This is the underside and landing gear of a 14 g toy quadcopter; 200,000 a year. Datum: craft centre on the floor, z up, front at -y.

- Cell: 16 wide, 8.5 high, y from -9.5 to 9.5, taped from y = 4.5 to its rear end, pressed down by foam.
- Four upright motors, 6 mm diameter, 25 mm out on the diagonals, undersides at z = 3.4. Leads leave below and rise on the centre side. They need air.
- Circuit board: underside at z = 11.8, with 1 mm notches at (±9.6, -5.5). Screws, 1 mm with 1.8 mm heads, enter from below 16 mm out on the diagonals; lamps shine down at 19 mm.
- Upper shell: meets at z = 10.4. A hook at each outer tip reaches 5.05 mm from the motor's axis, 32 degrees wide, top at 11.35.
- Rear switch: hangs to z = 10.4 under a 9 mm wide tab.
- Charging socket: on top of that tab, from z = 12.3 up, 4.25 wide and 7.25 over its ears; its part of the rear opening lies in the upper shell.

Loads: 40 N down on a motor when its propeller is pushed on; falls of 1.5 m. Mass counts.

Low mass and repeated falls point to polypropylene, injection moulded with walls of mostly 0.7 mm. The belly's floor is closed and 1 mm above the ground; the craft stands on three legs under each motor.

Each motor sits on a ledge at 3.4 mm round a 5 mm hole, which lets air through and lets a support back the motor against the 40 N. Four ribs, 5.9 mm across their crests, grip the can. A channel on the centre side takes the leads.

Four posts rise to the board at 11.8 mm. Each has a 2.7 mm pocket for screw head and driver, and is tied to both walls of its arm. Two 0.9 mm pegs enter the board's notches. Windows of 1.8 mm let the lamps through.

At each tip a loop catches the upper shell's hook, its bar 0.15 mm above the hook so that both mouldings may vary. A 0.6 mm tongue along the flanks lines up the seam, and the rear is notched for the switch.

CAD program (FreeCAD, mm):

```python
"""Lower shell."""

import math
import FreeCAD as App
import Part
from FreeCAD import Vector

ARM = 25  # centre to motor axis
ROTORS = {"front left": 315, "front right": 225, "rear right": 135, "rear left": 45}
SEAM = 10.4  # where the shells meet
WALL = 0.7
SHORT_WALL = 0.5  # of screw pockets, lead channels and the cups under the motors
DRAFT = 1
LAP_H, LAP_W, LAP_PLAY, LAP_REACH = 0.6, 0.33, 0.05, 19.5  # along the flanks a tongue of the lower shell pilots a rebate of the upper one
BELLY = [
    (SEAM, 10.4, 10.6, 15.5, 15.5, 2.75),
    (8.7, 10.3, 10.57, 15.2, 15.2, 2.6),
    (7.4, 10.0, 10.55, 14.4, 14.4, 2.0),
    (6.6, 9.8, 10.53, 11.7, 12.0, 1.8),
    (5.6, 9.5, 10.51, 10.1, 10.7, 1.8),
    (4.2, 9.1, 10.48, 8.5, 9.6, 1.9),
    (2.6, 8.7, 10.45, 7.1, 8.7, 1.9),
    (1.4, 8.3, 10.2, 6.4, 8.3, 1.9),
    (1.0, 7.6, 9.5, 6.0, 7.9, 1.5),
]
BELLY_ROOM = [  # one wall inside the belly
    (SEAM + 0.8, 9.74, 9.92, 15.7, 15.7, 2.1),
    (9.0, 9.63, 9.88, 15.3, 15.3, 1.97),
    (8.1, 9.47, 9.86, 14.65, 14.65, 1.5),
    (7.3, 9.26, 9.84, 12.05, 12.3, 1.35),
    (6.2, 8.96, 9.82, 10.25, 10.8, 1.25),
    (4.7, 8.52, 9.79, 8.6, 9.65, 1.3),
    (3.0, 8.1, 9.76, 7.1, 8.7, 1.3),
    (2.0, 7.8, 9.65, 6.5, 8.4, 1.3),
    (1.7, 7.45, 9.35, 6.1, 8.0, 1.25),
]
VENT_Y, VENT_Z, VENT_L, VENT_H = 6.5, 3.7, 3, 2.1  # window on the cell's taped end; floor and ends are closed, and the far side has the same window
LAMP_AT, LAMP_WINDOW = 19, 1.8  # each lamp shines down through a window in its arm
MOTOR_D = 6
MOTOR_SEAT = 3.4  # ledge under the can
GRIP_RIBS, GRIP_W, GRIP_L, GRIP_PRESS = 4, 0.7, 4.2, 0.1  # ribs that grip the can in its pod
POD_R = 4.7
RIM_Z = 8.7
BARREL_R, CUP_R, CUP_Z = 4.2, 3.25, 1.7
LEG_ANGLES = (-90, 0, 90)
LEG_AT, LEG_BACK_R, LEG_FOOT_R, LEG_TOP_R = 2.8, 3.2, 3.9, 4.4
SLOT_ANGLES, SLOT_W, SLOT_TOP, SLOT_CORNER = (-45, 45), 1.5, 4.3, 0.5
LEDGE_R = 2.5  # the ledge reaches in under the whole width of the can's rim
CHANNEL_R, CHANNEL_W, CHANNEL_Z = 4.7, 3.2, 3.3  # the motor's leads rise in it
LATCH_R, LATCH_TOP, LATCH_BAR, LATCH_SILL, LATCH_CORNER = 4.75, 12.2, 0.7, 9.5, 1.4
LATCH_ANGLE = 64
WINDOW_ANGLE = 38
BOARD_Z, BOARD_T = 11.8, 0.5
BOARD_TOP = BOARD_Z + BOARD_T
TAB_W = 9
PEG_AT = (9.6, -5.5)
PEG_D = 0.9
SCREW_AT = 16
SCREW_D = 1
SCREW_L = 3
SCREW_HEAD = 1.8
SCREW_SEAT = BOARD_TOP + 2 * SCREW_D - SCREW_L
SCREW_CLEAR = 1.2
SCREW_POCKET = 2.7
TIE_AT, TIE_W = 16.4, 1.2  # each post of the lower shell is joined to both walls of its arm where they come nearest
CELL_W = 16
SWITCH_H = 1.4
SOCKET_Y = 7.3
SOCKET_W = 4.25
SOCKET_H = 3.4
EARS_W = 7.25
EARS_H = 2
NOTCH_PLAY = 0.3  # round the tab, the switch, the socket and its ears
X_AXIS, Z_AXIS = Vector(1, 0, 0), Vector(0, 0, 1)


def on_arm(angle, reach=ARM, z=0):
    """A frame on the arm at that angle, x outward; at the motor's axis unless another reach is given."""
    turn = App.Rotation(Z_AXIS, angle)
    return App.Placement(turn.multVec(Vector(reach, 0, z)), turn)


def on_arms(reach=ARM, z=0):
    return [on_arm(angle, reach, z) for angle in ROTORS.values()]


def placed(shape, frames):
    """A copy of the shape in each frame."""
    return [shape.transformed(frame.toMatrix()) for frame in frames]


def lean(height):
    """What the draft adds over that height."""
    return height * math.tan(math.radians(DRAFT))


def outline(points):
    """A closed wire in XY through corners of (x, y) or (x, y, fillet)."""
    corners = [Vector(point[0], point[1], 0) for point in points]
    bends = []
    for k, point in enumerate(points):
        corner = corners[k]
        r = point[2] if len(point) == 3 else 0
        if not r:
            bends.append((corner, None, corner))
            continue
        back = (corners[k - 1] - corner).normalize()
        ahead = (corners[(k + 1) % len(corners)] - corner).normalize()
        half = back.getAngle(ahead) / 2
        reach = r / math.tan(half)
        middle = corner + (back + ahead).normalize() * (r / math.sin(half) - r)
        bends.append((corner + back * reach, middle, corner + ahead * reach))
    edges = []
    for k, (start, middle, end) in enumerate(bends):
        edges.append(Part.LineSegment(bends[k - 1][2], start).toShape())
        if middle is not None:
            edges.append(Part.Arc(start, middle, end).toShape())
    return Part.Wire(edges)


def rectangle(x, y, length, width, r=0):
    """The corners of a rectangle centred there."""
    return [(x + i * length / 2, y + j * width / 2, r) for i, j in ((-1, -1), (1, -1), (1, 1), (-1, 1))]


def drafted(x, length, width, r, z, height):
    """A block on a rectangle centred at (x, 0, z), which widens with the draft as it leaves z."""
    more = lean(abs(height))
    near = outline(rectangle(x, 0, length, width, r))
    far = outline(rectangle(x, 0, length + 2 * more, width + 2 * more, r + more if r else 0))
    near.translate(Vector(0, 0, z))
    far.translate(Vector(0, 0, z + height))
    return Part.makeLoft([near, far], True, True)


def along_x(points, x, depth):
    """A profile of (y, z) or (y, z, fillet), extruded along x from there."""
    face = Part.Face(outline(points))
    face.Placement = App.Placement(Vector(x, 0, 0), App.Rotation(Vector(1, 1, 1), 120))
    return face.extrude(Vector(depth, 0, 0))


def contour(z, waist_x, waist_y, x, y, r):
    """One level of a skin: four round corners, joined by tangent arcs that come in to the waists."""
    side = 2 * math.atan((waist_x - x - r) / y)
    end = math.pi / 2 - 2 * math.atan((waist_y - y - r) / x)
    turns = [side, end, math.pi - end, math.pi - side, math.pi + side, math.pi + end, 2 * math.pi - end, 2 * math.pi - side, 2 * math.pi + side]
    signs = [(1, 1), (1, 1), (-1, 1), (-1, 1), (-1, -1), (-1, -1), (1, -1), (1, -1), (1, 1)]
    points = [Vector(i * x + r * math.cos(t), j * y + r * math.sin(t), z) for t, (i, j) in zip(turns, signs)]
    ways = [Vector(-math.sin(t), math.cos(t), 0) for t in turns]
    edges = []
    for k in range(8):
        handle = (points[k + 1] - points[k]).Length / (3 * math.cos((turns[k + 1] - turns[k]) / 4) ** 2)
        curve = Part.BezierCurve()
        curve.setPoles([points[k], points[k] + ways[k] * handle, points[k + 1] - ways[k + 1] * handle, points[k + 1]])
        edges.append(curve.toShape())
    return Part.Wire(edges)


def between(a, b, t):
    return [p + (q - p) * t for p, q in zip(a, b)]


def skin(rows, sections=40):
    """A smooth body through the levels: the corners between them are eased, and the sections lie at even steps, since a loft through uneven ones ripples."""
    for _ in range(4):
        eased = [between(a, b, t) for a, b in zip(rows, rows[1:]) for t in (0.25, 0.75)]
        rows = [rows[0], *eased[1:-1], rows[-1]]
    run = [0]
    for a, b in zip(rows, rows[1:]):
        run.append(run[-1] + math.dist(a, b))
    levels = []
    i = 0
    for k in range(sections - 1):
        s = run[-1] * k / (sections - 1)
        while run[i + 1] <= s:
            i += 1
        levels.append(between(rows[i], rows[i + 1], (s - run[i]) / (run[i + 1] - run[i])))
    levels.append(rows[-1])
    return Part.makeLoft([contour(*level) for level in levels], True, False, False, 8)


def turned(points, angle=360):
    """A profile of (radius, z) or (radius, z, fillet), revolved about z and centred on +x."""
    face = Part.Face(outline(points))
    face.Placement = App.Placement(Vector(), App.Rotation(Z_AXIS, -angle / 2) * App.Rotation(X_AXIS, 90))
    return face.revolve(Vector(), Z_AXIS, angle)


def lap(inset, start, height):
    """The seam's outline, set in by that much and rising from start; it leans in with the dome, and ends short of the pods."""
    _, waist_x, waist_y, x, y, r = BELLY[0]
    levels = [(z, inset + (z - SEAM) / 10) for z in (start, SEAM + height)]
    plug = Part.makeLoft([contour(z, waist_x - step, waist_y - step, x, y, r - step) for z, step in levels], True)
    return plug.common(Part.makeCylinder(LAP_REACH + height - LAP_H, 2 * SEAM))


def rear_notch(depth=5):
    """The opening at the rear, from inside the wall outward: wide for the switch and the board's tab, then stepped in over the socket's ears to the charging plug."""
    sill = BOARD_Z - SWITCH_H - NOTCH_PLAY
    flank = []
    low = sill
    for wide, top in ((TAB_W, BOARD_TOP), (EARS_W, BOARD_TOP + EARS_H), (SOCKET_W, BOARD_TOP + SOCKET_H)):
        high = top + NOTCH_PLAY
        half = wide / 2 + NOTCH_PLAY + lean(high - sill) / 2
        for z in (low, high):
            flank.append((half - lean(z - sill), z, 0.3 if z > BOARD_TOP else 0))
        low = high
    notch = along_x(flank + [(-y, z, r) for y, z, r in reversed(flank)], SOCKET_Y, depth)
    return notch.rotated(Vector(), Z_AXIS, 90)


def leg_slots():
    """The two slots between a pod's legs, square through the wall of its cup."""
    foot, top = SLOT_W / 2 + lean(SLOT_TOP), SLOT_W / 2
    slot = along_x([(-foot, 0), (foot, 0), (top, SLOT_TOP, SLOT_CORNER), (-top, SLOT_TOP, SLOT_CORNER)],
                   LEDGE_R - SHORT_WALL, LEG_TOP_R - LEDGE_R + SHORT_WALL)
    return [slot.rotated(Vector(), Z_AXIS, angle) for angle in SLOT_ANGLES]


def air_grooves():
    """A groove that leaves one wall behind each leg, and vents the room round the can through the cup."""
    foot, top, slope = CUP_Z, RIM_Z + 0.8, (LEG_TOP_R - LEG_FOOT_R) / (RIM_Z + 0.3)
    low, high = (LEG_FOOT_R - LEG_AT + slope * z - WALL for z in (foot, top))
    groove = turned([(0, 0), (low, 0), (high, top - foot), (0, top - foot)])
    return placed(groove, [on_arm(angle, LEG_AT, foot) for angle in LEG_ANGLES])


def lower_pod():
    """Rim, barrel and cup under a motor, with three legs, the lead channel and the latch loop."""
    latch = turned([(POD_R - 0.3, RIM_Z + 0.2), (LATCH_R + WALL, SEAM), (LATCH_R + WALL - 0.05, LATCH_TOP, 0.3), (LATCH_R + 0.2, LATCH_TOP),
                    (LATCH_R, LATCH_TOP - 0.4), (LATCH_R, SEAM), (POD_R - 0.3, SEAM)], LATCH_ANGLE)
    latch = latch.cut(turned([(0, RIM_Z), (2 * POD_R, RIM_Z), (2 * POD_R, LATCH_TOP - LATCH_BAR), (0, LATCH_TOP - LATCH_BAR)], WINDOW_ANGLE))
    # the loop's round shoulders
    wide = 2 * (LATCH_R + WALL) * math.sin(math.radians(LATCH_ANGLE / 2)) + 0.1
    latch = latch.common(along_x(rectangle(0, LATCH_TOP / 2 + 0.1, wide, LATCH_TOP, LATCH_CORNER), 0, 2 * POD_R))

    pod = turned([(0, CUP_Z), (CUP_R, CUP_Z, 0.3), (MOTOR_D / 2 + WALL, MOTOR_SEAT, 8), (BARREL_R, RIM_Z), (POD_R - 0.05, RIM_Z, 0.25), (POD_R, SEAM), (0, SEAM)])
    leg = turned([(0, 0), (LEG_FOOT_R - LEG_AT, 0, 0.25), (LEG_TOP_R - LEG_AT, RIM_Z + 0.3), (0, RIM_Z + 0.3)], 180)
    pod = pod.fuse(placed(leg, [on_arm(angle, LEG_AT) for angle in LEG_ANGLES]))
    pod = pod.cut(turned([(0, 0), (LEG_BACK_R, 0), (LEG_BACK_R - lean(CUP_Z), CUP_Z), (0, CUP_Z)]))
    pod = pod.fuse(drafted(-CHANNEL_R / 2, CHANNEL_R, CHANNEL_W, 0.9, CHANNEL_Z, RIM_Z - CHANNEL_Z - 0.4))
    pod = pod.cut(leg_slots())
    pod = pod.cut(turned([(0, LATCH_SILL), (2 * POD_R, LATCH_SILL), (2 * POD_R, LATCH_TOP), (0, LATCH_TOP)], WINDOW_ANGLE))
    return pod.fuse(latch).removeSplitter()


def motor_socket():
    """The room in a lower pod: ledge and grip ribs for the can, and the way of its leads."""
    crest, inner, top = (MOTOR_D - GRIP_PRESS) / 2, POD_R - WALL, MOTOR_SEAT + GRIP_L
    corners = [(crest, MOTOR_SEAT), (BARREL_R, MOTOR_SEAT), (BARREL_R, top + 2 * (BARREL_R - crest)), (crest, top), (crest, MOTOR_SEAT)]
    rib = Part.Face(Part.makePolygon([Vector(x, -GRIP_W / 2, z) for x, z in corners])).extrude(Vector(0, GRIP_W, 0))

    room = turned([(0, MOTOR_SEAT), (MOTOR_D / 2 + 0.03, MOTOR_SEAT), (BARREL_R - WALL + 0.03, RIM_Z + 0.3), (inner - 0.03, RIM_Z + 0.7), (inner, SEAM + 0.1), (0, SEAM + 0.1)])
    cup = turned([(0, CUP_Z), (CUP_R - SHORT_WALL, CUP_Z), (LEDGE_R, MOTOR_SEAT), (0, MOTOR_SEAT)])
    room = room.fuse(air_grooves() + [cup])
    room = room.cut([rib.rotated(Vector(), Z_AXIS, 180 / GRIP_RIBS + k * 360 / GRIP_RIBS) for k in range(GRIP_RIBS)])

    length, width = CHANNEL_R - SHORT_WALL, CHANNEL_W - 2 * SHORT_WALL
    rise = drafted(-length / 2, length, width, 0.4, CHANNEL_Z, RIM_Z - CHANNEL_Z)
    way = Part.Face(outline(rectangle(-length / 2, 0, length, width, 0.4)))
    way.translate(Vector(0, 0, CUP_Z - 0.5))
    drop = way.extrude(Vector(0, 0, CHANNEL_Z - CUP_Z + 0.5))
    return room.fuse([rise, drop]).removeSplitter()


def vent(side, depth=4):
    """The window in one side of the belly, from inside the wall outward."""
    return along_x(rectangle(VENT_Y, VENT_Z, VENT_L, VENT_H, 0.6), side * (CELL_W / 2 - 1.2), side * depth)


def on_pegs(z=0):
    """A frame at each of the board's two pegs, x outward."""
    x, y = PEG_AT
    return [App.Placement(Vector(side * x, y, z), App.Rotation(Z_AXIS, 90 - 90 * side)) for side in (1, -1)]


def peg_rib(top):
    """The rib under a peg, from the peg outward; it widens downward with the draft."""
    levels = []
    for z, r in ((top, PEG_D / 2), (top / 2, PEG_D / 2 + lean(top / 2))):
        a, b, c, d = Vector(0, -r, z), Vector(2, -r, z), Vector(2, r, z), Vector(0, r, z)
        levels.append(Part.Wire([
            Part.LineSegment(a, b).toShape(),
            Part.Arc(b, Vector(2 + r, 0, z), c).toShape(),
            Part.LineSegment(c, d).toShape(),
            Part.Arc(d, Vector(-r, 0, z), a).toShape(),
        ]))
    return Part.makeLoft(levels, True, True)


def make_lower_shell():
    pocket, free, floor, peg = SCREW_POCKET / 2, SCREW_CLEAR / 2, SEAM - 0.1, PEG_D / 2
    post = turned([(0, 0), (pocket + SHORT_WALL + lean(BOARD_Z) / 2, 0), (pocket + SHORT_WALL, BOARD_Z, 0.5), (0, BOARD_Z)])

    room = skin(BELLY_ROOM)
    room = room.cut(placed(post, on_arms(SCREW_AT)))
    tie = drafted(0, TIE_W, 2 * POD_R, 0, SEAM + LAP_H, -SEAM)
    room = room.cut(placed(tie, on_arms(TIE_AT)))
    room = room.cut(placed(peg_rib(floor), on_pegs()))  # ribs under the pegs

    shell = skin(BELLY)
    shell = shell.fuse(lap(LAP_W + LAP_PLAY, SEAM, LAP_H))
    # posts under the board
    post_top = post.common(Part.makeBox(10, 10, 5, Vector(-5, -5, floor)))
    shell = shell.fuse(placed(post_top, on_arms(SCREW_AT)))
    shell = shell.fuse(placed(lower_pod(), on_arms())).removeSplitter()
    shell = shell.cut(room)
    shell = shell.cut(placed(motor_socket(), on_arms()))
    # pocket, lead-in and free hole for each screw
    screw_way = turned([(0, 0), (pocket + lean(SCREW_SEAT) / 2, 0), (pocket, SCREW_SEAT - 0.3), (SCREW_HEAD / 2 + 0.05, SCREW_SEAT), (free, SCREW_SEAT), (free, BOARD_Z), (0, BOARD_Z)])
    shell = shell.cut(placed(screw_way, on_arms(SCREW_AT)))
    pin = turned([(0, floor), (peg, floor), (peg, BOARD_TOP), (peg - 0.15, BOARD_TOP + 0.4), (0, BOARD_TOP + 0.4)])
    shell = shell.fuse(placed(pin, on_pegs()))
    shell = shell.cut(placed(Part.makeCylinder(LAMP_WINDOW / 2, RIM_Z), on_arms(LAMP_AT)))
    shell = shell.cut([vent(side) for side in (1, -1)])
    shell = shell.cut(rear_notch())
    return shell.removeSplitter()


result = make_lower_shell()
Part.show(result)
```
